A cabinet stands on a ring that lies just above the floor, 548 × 290 mm outside. This part is one of the ring's two long members. It meets the short members at right angles, in permanent joints.

- A 15 mm square post stands over each corner, flush with the ring's outer faces. Its foot plate is held by an M6 bolt into this member from above, 27 mm from the corner and 7.5 mm from the outer face. The bolts must come out for repairs.
- Under each corner is a levelling foot on an M6 stud 12 mm long, 9 mm from both outer faces.
- Worst load: about 330 N down one post, half of it through this bolt.
- The ring is in full view and gets mopped around.
- 800 a year, from stock material where possible.

Stock 15 × 15 mm square steel tube matches the posts' width. It is S235 with a 1.2 mm wall, cut 548 mm long and mitred at 45° at both ends, so that the welded corners show no open tube. Powder coating protects the ring from the mop.

The bolt's load acts 18 mm from the foot: 165 × 18 ≈ 3,000 Nmm. Even at the section weakened by the bolt's hole that is only about 20 MPa.

A 1.2 mm wall holds little more than one turn of M6 thread. The top face therefore has two 9.2 mm holes for rivet nuts, 27 mm from the ends.

The feet fall exactly on the mitre line, so each tube carries half of an 8.2 mm hole at each end of its underside. These are drilled through a jig bush once the ring is joined. A weld nut's round base then bridges the joint.

CAD program (CadQuery, mm):

```python
"""Lower long tube."""

import cadquery as cq

TUBE, TUBE_R = 15, 2
FRAME_W = 548
BOLT_AT = 27
TUBE_WALL = 1.2
NUT_D = 9.2
FOOT_AT = 9
BARREL_HOLE = 8.2


def tube(length):
    inner = TUBE - 2 * TUBE_WALL
    bore = (
        cq.Workplane("YZ")
        .rect(inner, inner)
        .extrude(length / 2, both=True)
        .edges("|X")
        .fillet(TUBE_R - TUBE_WALL)
    )
    return (
        cq.Workplane("YZ")
        .rect(TUBE, TUBE)
        .extrude(length / 2, both=True)
        .edges("|X")
        .fillet(TUBE_R)
        .cut(bore)
    )


def wall_holes(face, points, d):
    return (
        cq.Workplane("XY", origin=(0, 0, face * TUBE / 2))
        .pushPoints(points)
        .circle(d / 2)
        .extrude(-face * 2 * TUBE_WALL)
    )


def nut_holes(length):
    return [(s * (length / 2 - BOLT_AT), 0) for s in (-1, 1)]


def foot_holes(length):  # for the weld nuts, drilled through a jig bush once the frame is joined
    return [(s * (length / 2 - FOOT_AT), FOOT_AT - TUBE / 2) for s in (-1, 1)]


length = FRAME_W

mitred = (
    cq.Workplane("XY")
    .polyline([
        (-length / 2, -TUBE / 2),
        (length / 2, -TUBE / 2),
        (length / 2 - TUBE, TUBE / 2),
        (-length / 2 + TUBE, TUBE / 2),
    ])
    .close()
    .extrude(TUBE, both=True)
)

result = (
    tube(length)
    .intersect(mitred)
    .cut(wall_holes(1, nut_holes(length), NUT_D))
    .cut(wall_holes(-1, foot_holes(length), BARREL_HOLE))
)
```
